- One end of an SC fibre coupler; two ends meet at the middle plane. Datum: that plane and the port axis.
- SC plug: guide 7.4 to 7.5 x 9.0 to 9.1 mm over its whole length, mouth about 13.7 mm out; key slot 2 mm wide, 7.9 mm deep from the mouth, in one long side. Both ends' slots must line up.
- Latch: base 7.4 x 10.9 x 1.2 mm, its back on the plane, pressed against the other end's latch. Two fingers, up to 5 mm wide, 9.2 mm over their backs and reaching 8.8 mm out, spread 0.8 mm each.
- Panel: finished opening 9.66 x 13.11 mm; two M2 screws 18 mm apart; flange 22 mm long, 3 mm thick for both ends.
- Load: 100 N outward on the latch base.
- -25 to +70 °C, UL 94 V-0.
- 144,000 a year.

PBT-GF30 V-0 is stiff and moulds accurately, and the volume pays for a straight-pull tool. The guide decides the shape. Half a degree of draft over its 10.4 mm would widen it by 0.18 mm, and the plug allows 0.1. So two parallel lands, each 3 mm long, guide the plug, with draft only between them: 7.41 to 7.49 x 9.01 to 9.09 mm.

Pockets 5.7 mm wide and 10.9 mm across give the fingers 0.85 mm each to spread. Below them the room narrows to 9.6 mm, which leaves ledges over the latch base.

One part serves both ends. Pins at one end of the flange enter sockets at the other end of its twin, and fit only with the key slots in line. Ridges 0.35 mm high melt in the ultrasonic weld, while the pins stay solid and locate. A 0.1 mm seam remains between the halves, so the ledges clamp the two latches before the faces touch.

The part in CadQuery (millimetres):

```python
"""Housing half. Pins and ridges at one end, sockets and a flat at the other: two halves meet only with their key slots in line."""

from math import radians, tan
import cadquery as cq

FIX_SPAN = 18
DRAFT = 0.5
SHELL, SHELL_R, HALF_L = (9.4, 12.9), 0.3, 13.7
FLANGE_L, FLANGE_T, FLANGE_CHAMFER, FLANGE_HOLE = 22, 1.5, 1, 2.3
PORT, HOOK_ROOM, WAIST, MOUTH_CHAMFER = (7.45, 9.05), (5.7, 10.9), 3, 0.3
GUIDE_L = 3  # two parallel lands guide the plug; the draft between them stays within the standard's 7.4 to 7.5
ROOT_ROOM = (HOOK_ROOM[0], 9.6)  # leaves a ledge that clamps the insert's base
KEY_W, KEY_L = 2, 7.9
SEAT, GATE_ROOM = (7.55, 11.05), (3, 12)  # seat of the latch insert and room for its gate scar
SEAM = 0.1  # the weld sinks until the ledges clamp the two inserts back to back; this gap is left, and holds the melt
RIDGE_W, RIDGE_H, RIDGE_SPAN, RIDGE_Y = 0.4, 0.35, 8.5, (7.2, 10.5)  # energy directors round the port and the screw hole, as moulded; they melt down in the weld
PIN_D, PIN_H, PIN_CHAMFER, PIN_PLAY, PIN_SPAN = 1.4, 0.8, 0.15, 0.05, 5.6  # pilots, which stay solid in the weld
BASE_T = 1.2


def drafted_block(size, start, end, angle, radius=0):
    """A block of this size at z = start, which narrows by the angle toward z = end (widens, if it is negative)."""
    height = abs(end - start)
    if angle < 0:
        more = 2 * height * tan(radians(-angle))
        return drafted_block((size[0] + more, size[1] + more), end, start, -angle, radius)
    plane = cq.Plane((0, 0, start), (1, 0, 0), (0, 0, end - start))
    block = cq.Workplane(plane).rect(*size).extrude(height, taper=angle)
    if radius:
        block = block.edges("not #Z").fillet(radius)
    return block


def port_room():
    """The room for the plug and the hooks, narrowest at the waist, and the key slot toward -x."""
    mouth = HALF_L - MOUTH_CHAMFER
    flare = (mouth - WAIST - 2 * GUIDE_L) * tan(radians(DRAFT))
    rows = [(BASE_T, flare), (WAIST, -flare), (WAIST + GUIDE_L, -flare), (mouth - GUIDE_L, flare), (mouth, flare), (HALF_L, flare + 2 * MOUTH_CHAMFER)]
    wires = [cq.Workplane(origin=(0, 0, z)).rect(PORT[0] + more, PORT[1] + more).val() for z, more in rows]
    root = HALF_L - KEY_L + KEY_W / 2
    wide = KEY_W / 2 + (HALF_L - root) * tan(radians(DRAFT))
    key = (
        cq.Workplane("YZ")
        .moveTo(KEY_W / 2, root)
        .lineTo(wide, HALF_L)
        .lineTo(-wide, HALF_L)
        .lineTo(-KEY_W / 2, root)
        .threePointArc((0, root - KEY_W / 2), (KEY_W / 2, root))
        .close()
        .extrude(-SHELL[0] / 2)
    )
    return (
        cq.Workplane(obj=cq.Solid.makeLoft(wires, True))
        .union(drafted_block(ROOT_ROOM, WAIST, BASE_T, -DRAFT))
        .union(drafted_block(HOOK_ROOM, WAIST, HALF_L, -DRAFT))
        .union(key)
    )


face = cq.Plane((0, 0, SEAM / 2))
ridge = [(-RIDGE_W / 2, SEAM / 2), (0, SEAM / 2 - RIDGE_H), (RIDGE_W / 2, SEAM / 2)]

flange = cq.Sketch().rect(SHELL[0], FLANGE_L).vertices().chamfer(FLANGE_CHAMFER)
holes = cq.Workplane(face).rarray(1, FIX_SPAN, 1, 2).circle(FLANGE_HOLE / 2).extrude(FLANGE_T)
sockets = cq.Workplane(face).center(0, -FIX_SPAN / 2).rarray(PIN_SPAN, 1, 2, 1).circle(PIN_D / 2).extrude(PIN_H)
pins = cq.Workplane(face).center(0, FIX_SPAN / 2).rarray(PIN_SPAN, 1, 2, 1).circle((PIN_D - PIN_PLAY) / 2).extrude(-PIN_H)

half = (
    cq.Workplane(face)
    .placeSketch(flange)
    .extrude(FLANGE_T - SEAM / 2, taper=DRAFT)
    .cut(holes)
    .union(drafted_block(SHELL, SEAM / 2, HALF_L, DRAFT, SHELL_R))
    .cut(port_room())
    .cut(cq.Workplane().box(*SEAT, BASE_T, centered=(True, True, False)))
    .cut(cq.Workplane().box(*GATE_ROOM, BASE_T, centered=(True, True, False)))
    .cut(sockets)
    .union(pins)
    .faces("<Z")
    .edges()
    .chamfer(PIN_CHAMFER)
)
for x in (-RIDGE_SPAN / 2, RIDGE_SPAN / 2):
    half = half.union(cq.Workplane("XZ", origin=(x, 0, 0)).polyline(ridge).close().extrude(FLANGE_CHAMFER - FLANGE_L / 2))
for y in RIDGE_Y:
    half = half.union(cq.Workplane("YZ", origin=(0, y, 0)).polyline(ridge).close().extrude(RIDGE_SPAN / 2 - RIDGE_W, both=True))

result = half
```
